The hand of a robot wrist swings in a fork and carries the last reducer. Its datum is the crossing of the bend axis Y and the hand's own axis X.

- Bend reducer's output: face at Y +44, pilot Ø80, eight M8 threads 13 mm deep on Ø36, a Ø6 dowel 33 mm from the axis. Peak torque 398 N m.
- Opposite support: a ball bearing Ø65 outside, from Y -47 to -40.
- Through that bearing a fixed carrier reaches in with a mitre gear: Ø50 to Y -38, then a Ø34 nose to Y -23. A second gear on X meshes with it at the datum, in grease.
- Twist reducer: seat at X +52, pilot Ø67 x 19, eight M5 on Ø96, at 33° and 57° in each quarter.
- Fork: 98 mm between its cheeks. Its throat stays 49 mm from the Y axis, with the hand swung 125° either way.

40 are built each year.

Bores from both sides and the front must meet at one point, so I mill it from a block of 6061 in three set-ups: one for each side, and one on a rotary table that turns it round Y for the front, the ports underneath and the marks on top.

The fork sets the outside. The body is 94 mm wide, which leaves 2 mm a side, and its rear is a 44 mm radius round the bend axis, 5 mm off the throat. The front grows to a 94 mm square, which takes the reducer's eight screws in its corners.

A Ø52 bore from the bearing's side lets in the ring of M8 heads, which is 49 mm across, and clears the carrier's Ø34 nose by 9 mm all round. It stops at Y +30 and leaves a 14 mm web against the bend reducer. The M8 screws go in through this bore before the carrier does. At peak each must hold 398 / 0.018 / 8 = 2.8 kN by friction, which asks for about 18 kN of preload. The dowel sets the angle.

Two threaded M8 ports underneath serve the grease room.

The model, in FreeCAD:

```python
"""Tilt body."""

import math
import FreeCAD as App
import Part
from FreeCAD import Vector

PITCH = {3: 0.5, 4: 0.7, 5: 0.8, 6: 1, 8: 1.25, 10: 1.5, 12: 1.75, 16: 1.5, 18: 1, 24: 1.5}
TAP_DRILL = {3: 2.5, 4: 3.3, 5: 4.2, 6: 5, 8: 6.8, 10: 8.5, 12: 10.2, 16: 14.5, 18: 17, 24: 22.5}
CLEAR = {3: 3.4, 4: 4.5, 5: 5.5, 6: 6.6, 8: 9, 10: 11, 12: 13.5}
BEARINGS = {"6000": (10, 26, 8, 15.1), "6005": (25, 47, 12, 32), "6800": (10, 19, 5, 12.9), "6805": (25, 37, 7, 28.8),
            "6810": (50, 65, 7, 55), "3904": (20, 37, 13, 25), "5005": (25, 47, 30, 34.5), "32007": (35, 62, 18, 48), "SB208": (40, 80, 18, 52)}  # bore, outside, width, inner ring's outside
SNUG = 0.01
LEAD = 0.5
WRIST_DOWEL = (6, 12)
DOWEL_HALF = WRIST_DOWEL[1] / 2
GREASE_PORT = 8
MARK_D, MARK_DEPTH = 3, 2
RECESS = 3  # depth of a pilot
R5_OUT = 80
R5_OUT_PCD = 36
R6_PILOT = 67
R6_PCD = 96
R6_SEAT = 52
R5_DOWEL = (-33, 0)
TILT_PORT_Y = 13
PORT_THREAD = 14.5
TILT_HALF, TILT_R, TILT_BORE, TILT_WEB = 47, 44, 52, 30
UP = Vector(0, 0, 1)


def sin(a):
    return math.sin(math.radians(a))


def cos(a):
    return math.cos(math.radians(a))


def polar(r, a):
    return r * cos(a), r * sin(a)


def ring(count, pcd, start=0.0):
    return [polar(pcd / 2, start + 360 * k / count) for k in range(count)]


def under(z):
    return App.Placement(Vector(0, 0, z), App.Rotation(Vector(1, 0, 0), 180))


def near(y):
    """Faces +Y; its second axis is -Z."""
    return App.Placement(Vector(0, y, 0), App.Rotation(Vector(1, 0, 0), -90))


def far(y):
    """Faces -Y; its second axis is +Z."""
    return App.Placement(Vector(0, y, 0), App.Rotation(Vector(1, 0, 0), 90))


def ahead(x):
    """Faces +X; its first axis is +Y."""
    return App.Placement(Vector(x, 0, 0), App.Rotation(Vector(1, 1, 1), 120))


def drill(part, plane, spots, d, depth):
    down = plane.Rotation.multVec(Vector(0, 0, -1))
    for x, y in spots:
        part = part.cut(Part.makeCylinder(d / 2, depth, plane.multVec(Vector(x, y, 0)), down))
    return part


def tap(part, plane, spots, m, depth):
    """Blind threads, with the tap drill three pitches deeper."""
    part = drill(part, plane, spots, m, depth)
    return drill(part, plane, spots, TAP_DRILL[m], depth + 3 * PITCH[m])


def seat(part, plane, spot, d, depth):
    """A bore with a lead-in."""
    mouth = plane.multVec(Vector(spot[0], spot[1], 0))
    down = plane.Rotation.multVec(Vector(0, 0, -1))
    lead_in = Part.makeCone(d / 2 + LEAD, d / 2, LEAD, mouth, down)
    bore = Part.makeCylinder(d / 2, depth - LEAD, mouth + down * LEAD, down)
    return part.cut(lead_in.fuse(bore))


def zero_marks(part, marks):
    """Dimples, each given by its spot and the way out of it. The two across a joint stand in line at that axis's zero."""
    for at, out in marks:
        part = part.cut(Part.makeCylinder(MARK_D / 2, MARK_DEPTH + 1, at + out, -out))
    return part


def tangent(point, centre, r, side):
    """Where a line from the point touches a circle; side 1 leaves the circle on its left."""
    angle = math.degrees(math.atan2(point[1] - centre[1], point[0] - centre[0]) + side * math.acos(r / math.dist(point[:2], centre)))
    return centre[0] + r * cos(angle), centre[1] + r * sin(angle)


R5_OUT_SCREWS = ring(8, R5_OUT_PCD)
R6_SCREWS = ring(4, R6_PCD, 33) + ring(4, R6_PCD, 57)
R5_FACE = TILT_HALF - RECESS
TILT_PORTS = [(0, s * TILT_PORT_Y) for s in (-1, 1)]
TILT_MARKS = [(Vector(TILT_HALF, y, TILT_HALF), UP) for y in (4 - TILT_HALF, 0)]

_, outside, width, _ = BEARINGS["6810"]

# A flat seat that closes round the tilt barrel
low, high = (R6_SEAT, -TILT_HALF), (R6_SEAT, TILT_HALF)
points = [tangent(low, (0, 0), TILT_R, -1), low, high, tangent(high, (0, 0), TILT_R, 1)]
points = [Vector(x, y, 0) for x, y in points]
sides = Part.makePolygon(points)
barrel = Part.Arc(points[-1], Vector(-TILT_R, 0, 0), points[0]).toShape()
profile = Part.Face(Part.Wire(sides.Edges + [barrel]))
profile.Placement = far(TILT_HALF)
part = profile.extrude(Vector(0, -2 * TILT_HALF, 0))

part = seat(part, near(TILT_HALF), (0, 0), R5_OUT, RECESS)
part = drill(part, near(R5_FACE), R5_OUT_SCREWS, CLEAR[8], R5_FACE - TILT_WEB)
part = drill(part, near(R5_FACE), [R5_DOWEL], WRIST_DOWEL[0], DOWEL_HALF + 1)
part = seat(part, far(-TILT_HALF), (0, 0), outside - SNUG, width)
part = drill(part, far(-TILT_HALF), [(0, 0)], TILT_BORE + 4, width + 2)
part = drill(part, far(-TILT_HALF), [(0, 0)], TILT_BORE, TILT_HALF + TILT_WEB)
part = seat(part, ahead(R6_SEAT), (0, 0), R6_PILOT, 20)
part = drill(part, ahead(R6_SEAT), [(0, 0)], 36, R6_SEAT - 14)
part = tap(part, ahead(R6_SEAT), R6_SCREWS, 5, 13.5)
part = drill(part, under(-TILT_HALF), TILT_PORTS, TAP_DRILL[GREASE_PORT], TILT_HALF)
part = drill(part, under(-TILT_HALF), TILT_PORTS, GREASE_PORT, PORT_THREAD)
part = zero_marks(part, TILT_MARKS)

result = part.removeSplitter()
Part.show(result)
```
